- Closes a toy drone's battery case and gives the fingers something to pull.
- Datum: front end of the tray on its centre line, at the rim; y toward the tail, z up.
- Tray: 27.6 x 50 mm outside, walls 0.9 mm. Rim notches: 8.3 mm wide at the front, above a socket whose top is at z −1.4; 17 mm wide at the rear, above a latch tongue; both narrow downward by 3° a side.
- Latch tongue: top at z −8.75 at rest, end at y 54.5. The thumb lifts its end by 1.9 mm to release it; much more could break it.
- Bay roof at z 1.05 over the case. Behind the roof the craft's tail is open, with a ceiling near z 10 in the middle, lower at the sides. Notches for finger and thumb open it from above behind y 50.5, 19 mm wide, and from below behind y 49, 17 mm wide. Tail face at y 57.
- Cell top at z −0.75, swelling by up to 0.7 mm.
- Permanently closed; 100,000 a year.

Pulling the case out takes a pinch: finger on top, thumb on the latch below. A grip 10 mm wide therefore runs 2 mm past the tail face and ends in a 1.2 mm lip.

Two webs under the grip end 2.8 mm above the resting tongue. They allow the 1.9 mm release stroke, then stop the thumb, so a hard squeeze overloads neither grip nor latch.

The plate is 0.9 mm thick, which leaves 0.15 mm under the bay roof and keeps the swelling room for the cell. Its front edge is bevelled to enter the bay. An upright wall, 1.2 mm thick with 6 mm corners, screens most of the open tail.

Low ribs locate the lid inside the tray, and two deeper tongues reach into the rim notches. It is moulded in ABS so that solvent cement joins it to an ABS tray. The mould parts under the plate and needs no slides.

The model, in build123d:

```python
"""Battery lid. Its upright end screens the tail; behind that, a finger on the grip and the thumb on the catch pinch and pull.

The origin is the craft's: the brief's datum lies at x 0, y -24, z 24.5 here."""

import math
from build123d import *

SIDES = (1, -1)
DRAFT = 1
TAIL = 33
BAY_HALF, BAY_FLOOR, BAY_FRONT = 14, 14.8, -24.2
THIN = 0.9
CASE_HALF = BAY_HALF - 0.2
CASE_Y = (BAY_FRONT + 0.2, 26)
CASE_Z = (BAY_FLOOR + 0.05, 25.4)
CASE_LEAD = 0.6
CAP_TOP, CAP_R, CAP_T = 32, 6, 1.2
GRIP_W, GRIP_END, GRIP_LIP, GRIP_WEBS = 10, TAIL + 2, 1.2, 2.6  # the webs under the grip stop the catch, so that a hard pinch overloads neither
CATCH_W = 14
CATCH_GAP = 1
CATCH_ROOM = (2.2, 2.8)  # its lift at the end of the case, and at its own end
LID_Z, CASE_FLOOR = CASE_Z[1] - THIN, CASE_Z[0] + THIN
PLUG, PLUG_Z, PLUG_NECK = (9, 3.4, 5), 20.6, 7.4
PLUG_HIGH = PLUG_Z + PLUG[2] / 2


def lean(length, degrees=DRAFT):
    return abs(length) * math.tan(math.radians(degrees))


def bar(size, tip, root, at=(0, 0), draft=DRAFT / 2, r=0):
    """A rib, pad or core blade along z, of that size at its tip and growing toward its root."""
    ends = []
    for z, more in ((tip, 0), (root, lean(root - tip, draft))):
        rim = Wire.make_rect(size[0] + 2 * more, size[1] + 2 * more, Plane((*at, z)))
        ends.append(rim.fillet_2d(r + more, rim.vertices()) if r else rim)
    return Solid.make_loft(ends, ruled=True)


def prism(outline, x):
    """A solid along x, between x[0] and x[1], of an outline (y, z)."""
    return Solid.extrude(Face(Wire.make_polygon([(x[0], *p) for p in outline])), (x[1] - x[0], 0, 0))


inner, rear = CASE_HALF - THIN - 0.1, CASE_Y[1] - THIN / 2
tail = GRIP_END - CASE_Y[1]
with BuildPart() as lid:
    with BuildSketch(Plane.XY.offset(LID_Z)):
        with Locations((0, sum(CASE_Y) / 2)):
            Rectangle(2 * CASE_HALF, CASE_Y[1] - CASE_Y[0])
        chamfer(vertices().group_by(Axis.Y)[0], CASE_LEAD)
        with Locations((0, CASE_Y[1])):
            RectangleRounded(GRIP_W, 2 * tail, 1)
    extrude(amount=THIN)
    add(prism([(CASE_Y[0], CASE_Z[1] - 0.4), (CASE_Y[0] + 1.2, CASE_Z[1]), (CASE_Y[0], CASE_Z[1])], (-CASE_HALF, CASE_HALF)), mode=Mode.SUBTRACT)
    with BuildPart(mode=Mode.PRIVATE) as cap:
        add(bar((2 * CASE_HALF - 1, CAP_T), CAP_TOP, CASE_Z[1], (0, CASE_Y[1] - CAP_T / 2 - 0.1)))
        fillet(cap.edges().filter_by(Axis.Y).group_by(Axis.Z)[-1], CAP_R)
    add(cap.part)
    add(bar((GRIP_W - 2.4, THIN), CASE_Z[1] + GRIP_LIP, CASE_Z[1], (0, GRIP_END - THIN / 2 - 0.1)))
    add([bar((2 * inner, THIN), LID_Z - 1, LID_Z, (0, y)) for y in (CASE_Y[0] + 1.5 * THIN + 0.1, CASE_Y[1] - 1.5 * THIN - 0.1)])
    add(bar((PLUG_NECK - 0.1, 2 * THIN), PLUG_HIGH + 0.1, LID_Z, (0, CASE_Y[0] + THIN + 0.05)))
    add(bar((CATCH_W + 2 * CATCH_GAP - 0.1, THIN + 0.2), CASE_FLOOR + CATCH_ROOM[0], LID_Z, (0, rear - 0.2)))
    add([bar((THIN, tail), CASE_FLOOR + CATCH_ROOM[1], LID_Z, (s * GRIP_WEBS, CASE_Y[1] + tail / 2 - 0.3)) for s in SIDES])

result = lid.part
```
